The first gear of a micro servo sits on the motor's shaft. Measure from the motor's front face, along the shaft.

The shaft is 1.0 mm across and ends at 2.5. The motor's nose, 3.96 mm across, ends at 0.8. The motor is fitted from below with its pinion already on, so everything must pass a 4.0 mm hole.

The mating wheel is bronze: 32 teeth, module 0.3, 20°, profile shift -0.6, 9.84 mm over the tips. It lies from 1.2 to 1.8, on an axis 5.83 mm away. We want at least 4.5:1 here. Above the mating wheel, on the same axis, another wheel of 9.5 mm starts at 3.0.

The motor gives 5 mN·m at stall and 19,000 rpm free. The pinion must hold on the plain round shaft without glue. 20,000 are needed each year.

Seven teeth against 32 give 4.57:1. A profile shift of 0.6 keeps so small a pinion from being undercut. Full teeth would then reach 3.06 mm, but their flanks meet in a point before that, so the tips are cut back to 2.92 mm. That leaves them a land of just under 0.1 mm, and is well inside the 4.0 mm hole.

The load is small: 5 mN·m at a 1.05 mm working radius is 4.8 N on a tooth. Phosphor bronze carries that without hardening, so the piece is turned, reamed and hobbed, and is then finished.

The bore is 0.985 mm, a press of 0.015 mm on the shaft, with 0.36 mm of rim under the teeth. Grip sets the length. The wheel is only 0.6 mm thick, but the pinion is 1.5 mm long, to hold more of the shaft. It sits from 1.05 to 2.55 mm, so it covers the wheel on both sides and stays 0.45 mm below the next one.

CAD program (FreeCAD, mm):

```python
"""Motor pinion. Its lower end lies at 0, 1.05 above the motor's front face."""

import math
import FreeCAD as App
import Part
from FreeCAD import Vector

backlash = 0.015  # off this pinion's tooth; the mating wheel's is thinned by 0.045
module = 0.3
teeth = 7
shift = 0.6
tip_d = 2.92
face = 1.5
pressure_angle = 20
motor_shaft_d = 1.0
motor_pinion_bore = motor_shaft_d - 0.015


def polar(r, angle):
    return Vector(r * math.cos(angle), r * math.sin(angle), 0)


def root_r():
    return module * (teeth / 2 + shift - 1.25)


def half_gap(r):
    """Half the angle of the gap between two involute teeth at radius r."""
    angle = math.radians(pressure_angle)
    pitch_r = module * teeth / 2
    tooth = module * (math.pi / 2 + 2 * shift * math.tan(angle)) - backlash
    here = math.acos(min(1, pitch_r * math.cos(angle) / r))
    return math.pi / teeth - (tooth / 2 / pitch_r + math.tan(angle) - angle - math.tan(here) + here)


def tooth_gaps():
    """All gaps of the gear; a tooth lies on +X."""
    root, tip = root_r(), tip_d / 2 + 0.01
    start = module * teeth / 2 * math.cos(math.radians(pressure_angle))

    def flank(side):
        foot = polar(root, side * half_gap(root))
        points = [polar(r, side * half_gap(r)) for r in (start, (start + tip) / 2, tip)]
        return [Part.LineSegment(foot, points[0]).toShape(), Part.Arc(*points).toShape()]

    def across(r):
        return Part.Arc(polar(r, -half_gap(r)), Vector(r, 0, 0), polar(r, half_gap(r))).toShape()

    gap = Part.Face(Part.Wire([across(root), *flank(1), across(tip), *reversed(flank(-1))]))
    return [gap.rotated(Vector(0, 0, 0), Vector(0, 0, 1), (i + 0.5) * 360 / teeth) for i in range(teeth)]


blank = Part.makeCylinder(tip_d / 2, face).cut(Part.makeCylinder(motor_pinion_bore / 2, face))
# the seam of the round blank lies in a gap, so that no tooth tip is split
blank.rotate(Vector(0, 0, 0), Vector(0, 0, 1), 180 / teeth)

result = blank.cut([gap.extrude(Vector(0, 0, face)) for gap in tooth_gaps()])
Part.show(result)
```
